Inside the joints of a robot arm, a flat bundle of cables swings in a shallow pocket under a plastic cover. Something on the inside of the cover has to hold the bundle down without wearing its braid.

- Cover: flat inside, 2.5 mm thick, with two countersunk holes for M3 × 8 screws, 24 mm apart along the run of the cables.
- In the shallowest cover, 7 mm lie between its inside and the pocket's edge. The part must stay within that depth.
- The cover must come off without untying a cable.
- Load: only the push of the moving bundle.
- Dry, closed space. Four in each arm, 1,200 a year.

Nothing may be tied to the cover, so this is a plain skid that the cables slide under. I mill it from 6061-T6, 34 mm long, 8 wide and 6 deep. That stays 1 mm inside the shallowest cover.

Both ends are fully round, and the edges of the sliding face have a 1 mm chamfer, so the braid meets no square edge round the skid. The two M3 threads run out within that face, where plain mouths would be sharp and would wear the braid. Both mouths therefore have a 90° countersink, 4 mm across and 0.5 deep.

The cover's screws go straight into two M3 threads, 24 mm apart. Of the screw's 8 mm, 2.5 lie in the cover and 5.5 in the skid. The tip therefore stays 0.5 mm below the sliding face, and no loose nuts are needed over the cables.

The model, in CadQuery:

```python
"""Cable guide."""

import cadquery as cq

GUIDE_SIZE, GUIDE_PITCH, GUIDE_BEVEL = (34, 8, 6), 24, 1


def make_cable_guide():
    """A skid under the cover, which keeps the swinging harness down in the pocket. Nothing is tied to it, so the cover comes off alone."""
    guide = (
        cq.Workplane("XY")
        .slot2D(*GUIDE_SIZE[:2])
        .extrude(-GUIDE_SIZE[2])
        .faces("<Z")
        .edges()
        .chamfer(GUIDE_BEVEL)
    )
    # countersunk on the sliding face, so that no sharp mouth meets the braid; the screws come from the other side
    return (
        guide.faces("<Z")
        .workplane(origin=(0, 0, 0))
        .rarray(GUIDE_PITCH, 1, 2, 1)
        .cskHole(3, 4, 90)
    )


result = make_cable_guide()
```
